A hobbing machine's column travels along its bed and takes its vertical feed from a shaft lying between the ways. A worm in the column slides along this shaft and turns with it. Distances start at the shaft's driven end.
- Driven end: a coupling with 30 mm bore and 8 mm key covers 0 to 58. It must also hold the shaft endwise.
- Sliding worm: splined bore ISO 14, 8 × 36 × 40, 184 mm long, with 0.1 mm of play. Its middle travels from 424 to 1,071.5.
- The far end has no bearing; the worm alone steadies the shaft. A wall stands at 1,233.
- At assembly the shaft is pushed endwise into the worm.
- It runs at up to 1,730 rpm with 8.3 N m, and about 16 N m at starting.
- Telescopic covers keep off chips; some oil reaches it.
- Yearly need: 30.

The worm's ends reach from 332 to 1,163.5, so the splines must cover at least that. Cold-drawn bar already has the 8 × 36 × 40 section, and the worm's 0.1 mm of play accepts it as drawn. I therefore saw the shaft from such bar in 42CrMo4 and leave it splined from 58 to 1,165. Milling over a metre of splines would add work and gain nothing here.

Only the ends are turned. The first 58 mm becomes a 30 mm seat for the coupling, with a 40 mm key seat. A 5.6 mm hole, 4 mm deep, takes a dog-point screw that holds the shaft endwise. At the far end a 3 mm nose, also 30 mm across, leads into the worm's bore.

Torque is slight; whirling matters more. With the column back, 652 mm overhangs the worm. Held rigidly there, a 36 mm bar would whirl at 0.56 × 5,130 × 0.009 / 0.652² = 61 Hz, or about 3,650 rpm. The worm holds it less firmly, so running at 1,730 rpm is still to be tested.

CAD program (CadQuery, mm):

```python
"""Feed spline shaft, along z. Its driven end, from which the brief measures, stands at z = 80."""

import cadquery as cq

CASE_X = (-2480, -1715)
FACE_X = CASE_X[1]
STUB_D = 30
FEED_SPLINE = (8, 36, 40, 7)
KEYS = {30: (8, 7, 4, 3.3)}  # DIN 6885: wide, high, deep in shaft and in hub
SLIP = 0.02
STUB_SEAT = STUB_D - SLIP


def z(coordinate):
    return coordinate - FACE_X


MUFF_L, MUFF_AT = 116, {"feed": FACE_X + 80}
DOG_SCREW = (12, 5.5, 4)  # ISO 4028 M8: long; its point, which stands in a hole in the shaft: diameter, long

SPLINE_END = -455

start, end = z(MUFF_AT["feed"]), z(SPLINE_END - 12)
shaft = (
    cq.Workplane("XY", origin=(0, 0, start))
    .circle(STUB_SEAT / 2)
    .extrude(end - start)
    .faces("|Z")
    .edges()
    .chamfer(1)
)

ribs, root, outside, wide = FEED_SPLINE
begin = z(MUFF_AT["feed"] + MUFF_L / 2)
long = z(SPLINE_END - 15) - begin
section = cq.Workplane("XY", origin=(0, 0, begin))
splines = (
    section.polarArray(outside / 2, 0, 360, ribs)
    .rect(outside / 2, wide)
    .extrude(long)
    .intersect(section.circle(outside / 2).extrude(long))
    .union(section.circle(root / 2).extrude(long))
)
shaft = shaft.union(splines)

seat_z = z(MUFF_AT["feed"] + MUFF_L / 4)
wide, high, deep, _ = KEYS[STUB_D]
key_seat = (
    cq.Workplane("YZ", origin=(STUB_D / 2 - deep, 0, seat_z))
    .slot2D(40, wide, 90)
    .extrude(high)
)
dog_hole = (
    cq.Workplane("XZ", origin=(0, STUB_D / 2 - DOG_SCREW[2], seat_z))
    .circle((DOG_SCREW[1] + 0.1) / 2)
    .extrude(-DOG_SCREW[0])
)

result = shaft.cut(key_seat).cut(dog_hole)
```
